Ultrasonic sensors look out level through the end face of a robot's lid, a 2 mm aluminium sheet that slopes at 45 degrees, and each needs a holder behind its opening. The sensor is a disc of 33.8 mm diameter, 16 mm deep and 25 g, with a cable stub 5 mm long at its back. Along the sensor's axis, a post stands 56 mm behind the sheet's inner face, and the next sensor's axis is 64 mm to the side. At each corner of the lid a like sensor looks out turned 45 degrees to the side, and the back end of its holder comes within 26 mm of the outer sensor's axis. Rain reaches the opening, nothing may stand in front of the sensor, and 900 holders are needed a year.

A round sensor that looks out level through a sloping sheet needs a level tube with one slanted end. Drawn 6063 tube of 38 mm with a 2 mm wall has a 34 mm bore, which takes the 33.8 mm sensor with a thin film of glue. So its whole form comes from two saw cuts, one square and one at the lid's slope. The slanted end is welded to the back of the sheet.

The tube is 36 mm long on its axis. The slant takes 17 mm off the top of the bore, which leaves 19 mm there. The 16 mm sensor, set flush with the square end, is therefore covered all round and stays 3 mm behind the mouth at its shortest place. With the cable stub it reaches 41 mm back, which leaves 15 mm to the post for the lead. Neighbouring tubes on the end face stand 26 mm apart, enough for the weld. The back end of the corner sensor's holder comes within 7 mm of the outer tube, too close for a torch from behind. But the holder leans away by 25 mm over its length, so at the sheet the two stand 32 mm apart, and the seams between them are welded from below, through the lid's open underside.

The model, in build123d:

```python
"""End cup."""

from math import atan2, degrees
from build123d import *

LID_EDGE, LID_TOP_EDGE, LID_Z, LID_TOP = (360, 196, 64), (278, 114, 20), 366, 449
CUP_D = 38
CUP_WALL = 2
CUP_L = 36
LID_SLOPE = degrees(atan2(LID_TOP - LID_Z, LID_EDGE[1] - LID_TOP_EDGE[1]))
slope = LID_SLOPE

with BuildPart() as cup:
    with BuildSketch(Plane.YZ.offset(-CUP_L)):
        Circle(CUP_D / 2)
        Circle(CUP_D / 2 - CUP_WALL, mode=Mode.SUBTRACT)
    extrude(amount=2 * CUP_L)
    split(bisect_by=Plane.XY.rotated((0, slope, 0)), keep=Keep.BOTTOM)

result = cup.part
```
